In a toy's gearbox, a cross axle has to turn a lengthwise shaft that wags the tail. This wheel sits on that shaft. Measure from the point where the two axes cross, backwards along the shaft.

- Pinion on the cross axle: 18 teeth, module 0.5, 20°, occupying 4.6 to 7.0 mm to one side of the shaft's axis. It turns at 240 rpm.
- The shaft must turn at 180 rpm, either way round.
- Shaft: 2 mm steel, starting at 6.5 mm, with a straight knurl from 7 to 11 mm.
- A fixed wall with a 2.1 mm hole for the shaft has its face at 17.4 mm. Nothing else keeps the wheel in mesh.
- Room: 9 mm radius round the shaft.
- Torque: up to 36 mN m, where a clutch slips.
- Greased, indoors, quiet; 100,000 a year.

180 rpm from 240 rpm with 18 teeth asks for 18 × 240/180 = 24 teeth, on the face of a disc so that they mesh across a right angle.

The teeth span radii of 5.7 to 6.8 mm, inside the pinion's width, and widen outward at their roots. At 36 mN m the load is 5.8 N. On a tooth about 1.0 mm thick, 1.1 mm long and 0.95 mm high that is 30 MPa, well within acetal, which also runs quietly on grease.

The mesh pushes the wheel back, so a 4.4 mm hub reaches to 17.25 mm and runs against the wall. That keeps the teeth engaged without a separate thrust washer. The 1.96 mm bore grips the knurl.

It is injection moulded, and gated at the disc's rim because a gate mark on the hub's end would rub on the wall.

The part in CadQuery (millimetres):

```python
"""Crown wheel. z runs back along the tail shaft, from the cross axle's middle line."""

import math
import cadquery as cq

DRAFT = 1
GRIP = 0.04  # over the knurl of the 2 mm shaft
MODULE = 0.5
TAIL_PINION_TEETH = 18
CROWN_TEETH = 24
AXLE_D = 2
CROWN_R, CROWN_HUB = (5.7, 6.8), 17.25  # the hub runs against its wall, which keeps the teeth in mesh


def grow(height):
    """What the draft adds to a radius over that height."""
    return height * math.tan(math.radians(DRAFT))


def gap_at(angle, count):
    return angle + 180 / count


def flanks(r, wide, narrow):
    return cq.Wire.makePolygon(
        [cq.Vector(r, -wide, root + 0.05), cq.Vector(r, -narrow, tip), cq.Vector(r, narrow, tip), cq.Vector(r, wide, root + 0.05)],
        close=True,
    )


pitch = MODULE * TAIL_PINION_TEETH / 2
root, tip = pitch + 1.1 * MODULE, pitch - 0.8 * MODULE
back = root + 1.5
disc_r, hub_r = CROWN_R[1] + 0.25, 4.4 / 2
bore_r, lead = (AXLE_D - GRIP) / 2, 0.2

# disc and hub, with a lead-in at both ends of the bore
gear = (
    cq.Workplane("XZ")
    .polyline(
        [
            (bore_r + lead, root),
            (disc_r + grow(back - root), root),
            (disc_r, back),
            (hub_r + grow(CROWN_HUB - back), back),
            (hub_r, CROWN_HUB),
            (bore_r + lead, CROWN_HUB),
            (bore_r, CROWN_HUB - lead),
            (bore_r, root + lead),
        ]
    )
    .close()
    .revolve(360, (0, 0), (0, 1))
)

tooth = cq.Solid.makeLoft([flanks(CROWN_R[0], 0.42, 0.22), flanks(CROWN_R[1], 0.62, 0.11)], True)
teeth = (
    cq.Workplane("XY")
    .polarArray(0, gap_at(270, CROWN_TEETH), 360, CROWN_TEETH)
    .eachpoint(lambda loc: tooth.moved(loc))
)

result = gear.union(teeth)
```
